- Gives a drain plug its thread, low in the transom of a small ASA boat.
- The plug is M12 × 1.5 with a 14 mm shank. It enters from outside through a 12.5 mm hole in the 3 mm wall. The washer under its head is 1.2 mm thick when tight.
- The wall is flat for at least 13.5 mm all round the hole's centre, and can be reached from inside before the deck goes on.
- The hole lies below the waterline. With the plug out, water must run freely from inside.
- Hand torque only. 150 a year.

A 3 mm wall holds only two turns of an M12 × 1.5 thread, so the thread goes into a boss bonded inside.

Behind washer and wall, 14 - 1.2 - 3 = 9.8 mm of shank is left. The boss is 10 mm thick: it uses all of that thread, six turns, and the plug's tip does not stick out to catch dirt. The thread runs right through, so the open bore is the drain.

The outside diameter is 26 mm. Round the 12.5 mm hole that leaves about 410 mm² of bond, well out from the thread, to resist the twist of a tight plug.

ABS bonds to the ASA wall with the same adhesive and moves with it in heat. The boss is turned from bar, tapped and parted off; no mould pays for so simple a ring.

The model, in FreeCAD:

```python
"""Drain boss."""

import FreeCAD as App
import Part
from FreeCAD import Vector

DRAIN_D = 26
DRAIN_T = 10


def bore(shape, points, d, z0, z1):
    """Holes along z from z0 to z1."""
    way = 1 if z1 > z0 else -1
    for x, y in points:
        shape = shape.cut(Part.makeCylinder(d / 2, abs(z1 - z0), Vector(x, y, z0), Vector(0, 0, way)))
    return shape


AXIS = [(0, 0)]

boss = Part.makeCylinder(DRAIN_D / 2, DRAIN_T)
boss = bore(boss, AXIS, 12, 0, DRAIN_T)

result = boss
Part.show(result)
```
